Please design the load-bearing core of a linear guide's block: it carries a table along a rail on two rows of balls. Heights are from the bed, widths from the rail's centreline.

- Table: top at 10 mm, width 20 mm, four M3 on 15 across x 16 along, screws entering 3 mm. One side locates on a shoulder.
- Rail: 9 mm wide, 6.5 mm high. A bed shoulder beside it is 1.7 mm high.
- Balls: 1.6 mm, loaded at (4.8, 4.2) and returning at (8.2, 4.2), both sides, bearing at 45 degrees. Limit 190 N each.
- Each end takes a cap: M1.6 screws at (5.2, 8.4) and (7.8, 7.6), entering 3 and 2.8 mm, and 1 x 1 mm pegs at (9, 6), mirrored.

Load is 3,500 N down. Mass limit is 26 g, length limit 40 mm. The air is damp; 100,000 a year.

The load and the ball limit set the length. At 45 degrees, 3,500 / (2 x 190 x cos 45°) asks for 14 balls a row. A 29.9 mm body, with 2.4 mm eased at each end of the raceways, fully loads 15 and weighs about 23 g.

Hardened 440C suits the contacts and the damp. The body is milled from drawn flat bar, with all holes made before hardening and the raceways ground after it.

The channel clears the rail by 0.2 mm and has 0.5 mm corner radii. The underside, at 2 mm, clears the bed's shoulder by 0.3 mm. On top, a strip sunk 0.3 mm leaves two lands to grind.

Return bores of 1.8 mm give the balls 0.2 mm of freedom and leave 0.9 mm of outer wall. The M3 holes have flat floors 4.5 mm down, 0.4 mm above those bores. Countersinks to 2.1 mm ease balls over each joint with the caps.

The model, in CadQuery:

```python
"""Block body."""

from math import radians, sqrt, tan
import cadquery as cq

RAIL_W = 9
RAIL_H = 6.5
BALL_Z = 4.2
BALL_D, BALL_Y, ARCH_R = 1.6, 4.8, 0.85  # Gothic arches, four contacts at 45 degrees
EASE, EASE_L = 0.02, 2.4  # the body's raceways run out, so that a ball takes its load gradually
TURN_R = 1.7
PASSAGE_D = 1.8
MOUTH_D = 2.1
ARCH_OFFSET = (ARCH_R - BALL_D / 2) / sqrt(2)
RETURN_Y = BALL_Y + 2 * TURN_R
BODY_L, BODY_W, TOP_Z, UNDER_Z, BODY_EDGE = 29.9, 20, 10, 2, 0.2
STRIP_W, STRIP_DEPTH = 9.5, 0.3
MOUNT_D, MOUNT_PITCH, MOUNT_ALONG, MOUNT_ACROSS = 3, 0.5, 16, 15
MOUNT_THREAD, MOUNT_CORE, MOUNT_DRILLED = 3, 2.5, 4.5  # full thread; a flat floor keeps clear of the return bore
RAIL_GAP, CHANNEL_R, DRILL_POINT = 0.2, 0.5, 140  # body and caps clear the rail alike
CHANNEL_W, CHANNEL_Z = RAIL_W + 2 * RAIL_GAP, RAIL_H + RAIL_GAP
CAP_SCREW_AT, SEAL_SCREW_AT = (5.2, 8.4), (7.8, 7.6)
SCREW_D = 1.6
SCREW_PITCH = 0.35
END_THREAD, END_CORE, END_DRILLED = 3.5, 1.25, 4.6  # tapped holes in the body's ends
TAP_LEAD = 1.5  # pitches that a bottoming tap goes past the full thread
MOUNT_TAPPED, END_TAPPED = MOUNT_THREAD + TAP_LEAD * MOUNT_PITCH, END_THREAD + TAP_LEAD * SCREW_PITCH
PEG_AT = (9, 6)
PEG_D = 1
PEG_DRILLED = 1.3
FROM_BASE = (False, True, False)


def pair(y, z):
    return [(y, z), (-y, z)]


def arch(x, stock=0):
    """The outline of the body's Gothic-arch groove on the +y side, at x."""
    r = ARCH_R - stock
    y = BALL_Y - ARCH_OFFSET
    half_w, half_h = sqrt(r**2 - ARCH_OFFSET**2), r - ARCH_OFFSET
    return (
        cq.Workplane("YZ", origin=(x, 0, 0))
        .moveTo(y - half_w, BALL_Z)
        .threePointArc((y, BALL_Z - half_h), (y + half_w, BALL_Z))
        .threePointArc((y, BALL_Z + half_h), (y - half_w, BALL_Z))
        .close()
    )


def lead_in(d):
    """A 90 degree countersink, down from z = 0."""
    return (
        cq.Workplane("XZ")
        .polyline([(0, 0), (0, -d / 2), (d / 2, 0)])
        .close()
        .revolve(360, (0, 0, 0), (0, 1, 0))
    )


def blind_hole(core, drilled, point=DRILL_POINT, d=None, tapped=None):
    """A drilled hole, down from z = 0, plain or tapped."""
    tip = drilled + core / 2 * tan(radians(90 - point / 2))
    hole = (
        cq.Workplane("XZ")
        .polyline([(0, 0), (0, -tip), (core / 2, -drilled), (core / 2, 0)])
        .close()
        .revolve(360, (0, 0, 0), (0, 1, 0))
    )
    if tapped:
        hole = hole.union(cq.Workplane("XY").circle(d / 2).extrude(-tapped))
    return hole


def at_points(tool, points):
    """Copies of a tool at the points of a workplane."""
    return points.eachpoint(lambda loc: tool.val().moved(loc), True)


mount_hole = blind_hole(MOUNT_CORE, MOUNT_DRILLED, 180, MOUNT_D, MOUNT_TAPPED)
end_hole = blind_hole(END_CORE, END_DRILLED, DRILL_POINT, SCREW_D, END_TAPPED)
peg_hole, mouth = blind_hole(PEG_D, PEG_DRILLED), lead_in(MOUTH_D)
channel = (
    cq.Workplane("XY")
    .box(BODY_L / 2, CHANNEL_W, CHANNEL_Z, centered=FROM_BASE)
    .edges("|X and >Z")
    .fillet(CHANNEL_R)
)
strip = cq.Workplane("XY", origin=(0, 0, TOP_Z - STRIP_DEPTH)).box(
    BODY_L / 2, STRIP_W, 2 * STRIP_DEPTH, centered=FROM_BASE
)
raceway = arch(0).extrude(BODY_L / 2)
body = (
    cq.Workplane("XY", origin=(0, 0, UNDER_Z))
    .box(BODY_L / 2, BODY_W, TOP_Z - UNDER_Z, centered=FROM_BASE)
    .edges("|X")
    .chamfer(BODY_EDGE)
    .cut(strip)
    .cut(channel)
    .cut(raceway)
    .cut(raceway.mirror("XZ"))
)

# Eased ends of the raceways
ease = cq.Workplane(
    obj=cq.Solid.makeLoft([arch(BODY_L / 2 - EASE_L).val(), arch(BODY_L / 2, -EASE).val()], True)
)
body = body.cut(ease).cut(ease.mirror("XZ"))

# Lead-ins of the raceways, return bores, and the holes for screws and pegs
end = cq.Workplane("YZ", origin=(BODY_L / 2, 0, 0))
body = (
    body.cut(at_points(mouth, end.pushPoints(pair(BALL_Y, BALL_Z))))
    .copyWorkplane(end)
    .pushPoints(pair(RETURN_Y, BALL_Z))
    .cskHole(PASSAGE_D, MOUTH_D, 90)
    .cut(at_points(end_hole, end.pushPoints(pair(*CAP_SCREW_AT) + pair(*SEAL_SCREW_AT))))
    .cut(at_points(peg_hole, end.pushPoints(pair(*PEG_AT))))
    .mirror("YZ", union=True)
)
top = cq.Workplane("XY", origin=(0, 0, TOP_Z))
body = body.cut(at_points(mount_hole, top.rarray(MOUNT_ALONG, MOUNT_ACROSS, 2, 2)))

result = body
```
